- Upper half of a small drone's camera housing; it joins the camera to the belly.
- Datum: the craft's middle, heights from the floor, camera looking toward -y.
- Belly: a flat seat at z = 28.4, 23 x 10 mm, centred at y = -27. It has 1.7 mm holes at (±5.2, -24.4).
- Lower half: meets at z = 22. Its rim is 24.6 mm wide, from y = -42 to -18.5, with corners of 10 mm in front and 7 mm behind.
- Two 1.7 x 14 mm screws at (±9, -28) come up through both halves into the belly.
- Camera board: top face at z = 20.8, to be held down at the screws. Its card socket, 13.8 mm wide about x = 0 and from y = -34.2 to -20, stands between the screws and reaches z = 22.4. The lens body reaches z = 25.5; its barrel, 5.8 mm, points forward at z = 22.
- A lead with a 5.5 x 2.9 mm plug goes up into the belly near y = -26.
- 100,000 a year.

The screws that close the housing also hang it from the belly, so this half must pass their clamping force straight up. Two posts, about 4 mm thick, run from the board's face at 20.8 mm to the seat, with the screws inside them.

The housing's own top is at 28 mm. Only a square-shouldered pad rises to 28.4 mm, so the camera rests on that flat face and cannot rock on the curved belly. Two 1.4 mm pegs set its position before the screws go in.

It is moulded in ABS with 1.1 mm walls and 1.5 degrees of draft, parted at the rim. The barrel's hole is 6 mm and lies half in this piece, half in the lower one, so it needs no slide. An opening of 6 x 3.6 mm in the pad lets the plug through. Three small slots open in the top.

CAD program (build123d, mm):

```python
"""Camera top."""

import functools
import math
from build123d import *

SKIN_DRAFT = 1.5
DRAFT = 0.75
SHUT_OFF = 3
CLEAR = 2.0
BOSS = 3.4
COVER_PEG = 1.4
CAMERA_WIDE, CAMERA_NOSE, CAMERA_BOTTOM, CAMERA_SPLIT, CAMERA_TOP = 24.6, -42, 15, 22, 28
CAMERA_SEAT, CAMERA_SEAT_Y, CAMERA_SEAT_Z, CAMERA_SEAT_CORNER = (23, 10), -27, 28.4, 2.5
CAMERA_TAIL, CAMERA_WALL = -18.5, 1.1
CAMERA_CORNERS, CAMERA_ROUNDS, LENS_BARREL = (10, 7), (4.6, 5.6), 5.8
CAMERA_SLOT_AT, CAMERA_SLOT, CAMERA_SLOT_TURN, CAMERA_SLOT_ROUND = (8.3, -35.3), (5, 1.1), 80, 0.3
MIKE_Y, MIKE = -39.5, (2.2, 0.9)
CAMERA_SCREWS = [(9, -28), (-9, -28)]
CAMERA_PEGS = [(5.2, -24.4), (-5.2, -24.4)]
CAMERA_BOARD_Z, CAMERA_BOARD_TOP, CAMERA_LEAD_Y, CAMERA_PLUG_WAY = 19.8, 20.8, -26, (6, 3.6)


def post(at, root, tip, d, draft=DRAFT):
    """An upright round boss, pin or bore, d across at its tip and drafted toward its root."""
    plane = Plane((*at, tip), z_dir=(0, 0, root - tip))
    grow = abs(root - tip) * math.tan(math.radians(draft))
    return Solid.make_cone(d / 2, d / 2 + grow, abs(root - tip), plane) if draft else Solid.make_cylinder(d / 2, abs(root - tip), plane)


def pad(at, size, root, tip, corner=0.0, draft=DRAFT):
    """An upright rectangular pad or pocket, of that size at its tip and drafted toward its root."""
    grow = abs(root - tip) * math.tan(math.radians(draft))
    with BuildPart() as shape:
        for z, more in ((tip, 0), (root, grow)):
            with BuildSketch(Plane((*at, z))):
                if corner >= min(size) / 2:
                    SlotOverall(max(size) + 2 * more, min(size) + 2 * more, rotation=90 * (size[1] > size[0]))
                elif corner:
                    RectangleRounded(size[0] + 2 * more, size[1] + 2 * more, corner + more)
                else:
                    Rectangle(size[0] + 2 * more, size[1] + 2 * more)
        loft(ruled=True)
    return shape.part.solid()


def both_sides(shape, plane=Plane.XZ):
    return [shape, shape.mirror(plane)]


def camera_seat(depth, root, tip):
    """The outline on which the camera meets the belly, at a depth under its outside."""
    return pad((0, CAMERA_SEAT_Y), [size - 2 * depth for size in CAMERA_SEAT], root, tip, CAMERA_SEAT_CORNER - depth, SKIN_DRAFT)


def camera_bosses(root, tip, d):
    """The bosses of the camera's screws, each tied to the wall beside it."""
    return [s for x, y in CAMERA_SCREWS for s in (post((x, y), root, tip, d), pad((x + math.copysign(2.2, x), y), (2, d - 1.2), root, tip))]


def camera_half(side, depth):
    """The housing above (1) or below (-1) its split, at a depth under its outside."""
    high = (CAMERA_TOP - CAMERA_SPLIT if side > 0 else CAMERA_SPLIT - CAMERA_BOTTOM) - depth
    with BuildPart() as half:
        with BuildSketch(Plane.XY.offset(CAMERA_SPLIT)):
            with Locations((0, (CAMERA_NOSE + CAMERA_TAIL) / 2)):
                Rectangle(CAMERA_WIDE - 2 * depth, CAMERA_TAIL - CAMERA_NOSE - 2 * depth)
            fillet(vertices().group_by(Axis.Y)[0], CAMERA_CORNERS[0] - depth)
            fillet(vertices().group_by(Axis.Y)[-1], CAMERA_CORNERS[1] - depth)
        extrude(amount=side * high, taper=SKIN_DRAFT)
        fillet(edges().group_by(Axis.Z)[-1 if side > 0 else 0], CAMERA_ROUNDS[side < 0] - depth)
    return half.part


def lens_opening():
    return Solid.make_cylinder(LENS_BARREL / 2 + 0.1, 3.5, Plane((0, CAMERA_NOSE - 0.5, CAMERA_SPLIT), z_dir=(0, 1, 0)))


@functools.cache
def camera_top_outside():
    """Its square shoulders seat on the belly, where two pegs set it and the housing's screws draw it tight."""
    slot = Pos(*CAMERA_SLOT_AT) * Rot(0, 0, CAMERA_SLOT_TURN) * pad((0, 0), CAMERA_SLOT, CAMERA_TOP + 1, CAMERA_SPLIT + 1.8, CAMERA_SLOT[1])
    with BuildPart() as outside:
        add(camera_half(1, 0))
        add([*both_sides(slot, Plane.YZ), pad((0, MIKE_Y), MIKE, CAMERA_TOP + 1, CAMERA_TOP - 2.4, MIKE[1])], mode=Mode.SUBTRACT)
        fillet(edges(Select.NEW).filter_by(lambda edge: (edge @ 0).Z > CAMERA_TOP - 2.2 and (edge @ 1).Z > CAMERA_TOP - 2.2), CAMERA_SLOT_ROUND)
        add([camera_seat(0, CAMERA_SPLIT, CAMERA_SEAT_Z), *(post(at, CAMERA_SEAT_Z, CAMERA_SEAT_Z + 1.5, COVER_PEG, SHUT_OFF) for at in CAMERA_PEGS),
             *(post(at, CAMERA_SPLIT, CAMERA_BOARD_TOP, BOSS + 0.5) for at in CAMERA_SCREWS)])
        add(pad((0, CAMERA_LEAD_Y), CAMERA_PLUG_WAY, CAMERA_TOP + 1, CAMERA_TOP - 2, 0.5), mode=Mode.SUBTRACT)
    return outside.part


@functools.cache
def camera_top_hollow():
    with BuildPart() as hollow:
        add(camera_half(1, CAMERA_WALL))
        add(camera_seat(CAMERA_WALL, CAMERA_SPLIT, CAMERA_SEAT_Z - CAMERA_WALL))
        add(camera_bosses(CAMERA_SEAT_Z, CAMERA_SPLIT, BOSS + 0.6), mode=Mode.SUBTRACT)
        add([lens_opening(), *(post(at, CAMERA_BOARD_Z, CAMERA_SEAT_Z, CLEAR - 0.1, 0.5) for at in CAMERA_SCREWS)])
    return hollow.part


with BuildPart() as top:
    add(camera_top_outside())
    add(camera_top_hollow(), mode=Mode.SUBTRACT)

result = top.part
```
